A mobile robot looks ahead with small infrared range sensors, and each needs a holder on the steel base plate. The sensor weighs 3 g and has a flat back with a 2 mm thick strip, held by two M3 × 5 screws from the front, 19 mm apart on a level line. That line must lie 18 mm above the plate, and the sensor must look level. The plate has two tapped M3 holes, 16 mm apart, 11 mm behind the sensor's back face. It ends 8 mm in front of that face. The lead is plugged in from above with about 10 N. We need 6,000 a year, for dry indoor use.

At 6,000 a year a simple angle is worth a die, so I stamp it from 1.5 mm mild steel strip.

The web is 28 mm wide, which leaves 4.5 mm from the sensor's hole centres to the edges. It ends 6 mm above the screw line, with rounded corners, so the plug stays free. The foot bends backward, because the plate ends just in front. It reaches 17 mm behind the sensor's face and has two 3.4 mm clearance holes. The plug's push runs down the web to the foot.

M3 in 1.5 mm sheet would hold by three turns. The die therefore draws a collar behind each sensor hole. A collar 4.5 mm across and 1.3 mm high would take about 13 mm³ of steel, and its hole yields 9 mm³ at most, so it couldn't be drawn. Each collar is therefore 3.9 mm across and 1 mm high, which takes 6.0 mm³. It is drawn from a 1.5 mm pilot hole to a 2.75 mm core, which yields 6.3 mm³, and the thread is formed and not cut. The thread is 2.5 mm long, or five turns, which is ample for a 3 g sensor. No loose nut is needed, and the 3 mm of screw that comes through the strip fills it.

The part in build123d (millimetres):

```python
"""Sensor bracket. The origin lies on the sensor's back face, midway between its screws; y is up and z points ahead. BAND_Z and BASE_Z are heights over the floor."""

import math
from build123d import *

Y = Vector(0, 1, 0)
Z = Vector(0, 0, 1)
SIDES = (1, -1)  # left, right
DRAFT = 1
M3_CLEAR = 3.4
BAND_Z = 94
SHEET = 1.5
THICK_SHEET = 2
PLATE = 4
BASE_Z = 72
BASE_TOP = BASE_Z + PLATE
FOOT_L, FOOT_SCREWS, FOOT_SCREW_IN = 14, 16, 11  # of the sensor brackets
SENSOR_W, SENSOR_HOLES = 28, 19
SENSOR_TOP, SENSOR_COLLAR = (6, 3), (3.9, 1)  # of its bracket: height over the holes, corner; of the drawn collars: diameter, height


def sin(degrees):
    return math.sin(math.radians(degrees))


def cos(degrees):
    return math.cos(math.radians(degrees))


def spots(way, points):
    """Places at some points, with their z along a way."""
    return [Plane(Vector(p), z_dir=way).location for p in points]


def pegs(points, way, d, length, draft=DRAFT):
    """Bosses or holes that start with a diameter at some points, and widen along a way."""
    grown = d / 2 + length * sin(draft)
    return [Solid.make_cone(d / 2, grown, length, Plane(Vector(p), z_dir=way)) if draft else Solid.make_cylinder(d / 2, length, Plane(Vector(p), z_dir=way)) for p in points]


def polar(r, angles, x=0, y=0):
    return [(x + r * cos(angle), y + r * sin(angle)) for angle in angles]


def both_sides(half):
    return [*half, *[(-u, v) for u, v in half[::-1]]]


def moved(frame, points):
    return [(frame * Pos(*p)).position for p in points]


def cut_holes(points, way, d, depth=THICK_SHEET + 0.5):
    with Locations(*spots(way, points)):
        Hole(d / 2, depth)


def flange(start, end, out, up, length, t=SHEET, angle=90):
    """A flange bent up from a sheet's edge on a radius of one thickness; start and end lie on the face that is inside the bend."""
    start, end = Vector(start), Vector(end)
    edge, axis = Face(Wire.make_polygon([start, end, end - up * t, start - up * t])), Axis(start + up * t, out.cross(up))
    return [Solid.revolve(edge, angle, axis), Solid.extrude(edge.rotate(axis, angle), (out * cos(angle) + up * sin(angle)) * length)]


def sensor_foot(z, dip=0):
    """The axis of the bend at the foot of a bracket whose sensor looks down by a dip from a height; with z level and y up."""
    return Pos(0, (BASE_TOP + 2 * SHEET * (1 - sin(dip)) - z) / cos(dip), -2 * SHEET) * Rot(-dip, 0, 0)


SENSOR_SEATS = polar(SENSOR_HOLES / 2, (0, 180))
FOOT_SEATS = [(way * FOOT_SCREWS / 2, -SHEET, 2 * SHEET - FOOT_SCREW_IN) for way in SIDES]
z = BAND_Z
dip = 0

half, foot = SENSOR_W / 2, sensor_foot(z, dip)
with BuildPart() as bracket:
    with BuildSketch() as web:
        Polygon(*both_sides([(half, foot.position.Y), (half, SENSOR_TOP[0])]), align=None)
        fillet(web.vertices().group_by(Axis.Y)[-1], SENSOR_TOP[1])
    extrude(amount=-SHEET)
    add(pegs(SENSOR_SEATS, -Z, SENSOR_COLLAR[0], SHEET + SENSOR_COLLAR[1], 0))
    cut_holes(SENSOR_SEATS, Z, 3, SHEET + SENSOR_COLLAR[1])  # M3, formed in a 2.75 core that is drawn from a 1.5 pilot hole
    add(flange(*[(end * half, foot.position.Y, -SHEET) for end in SIDES], -Y, -Z, FOOT_L, angle=90 - dip))
    cut_holes(moved(foot, FOOT_SEATS), Y.rotate(Axis.X, -dip), M3_CLEAR)

result = bracket.part
```
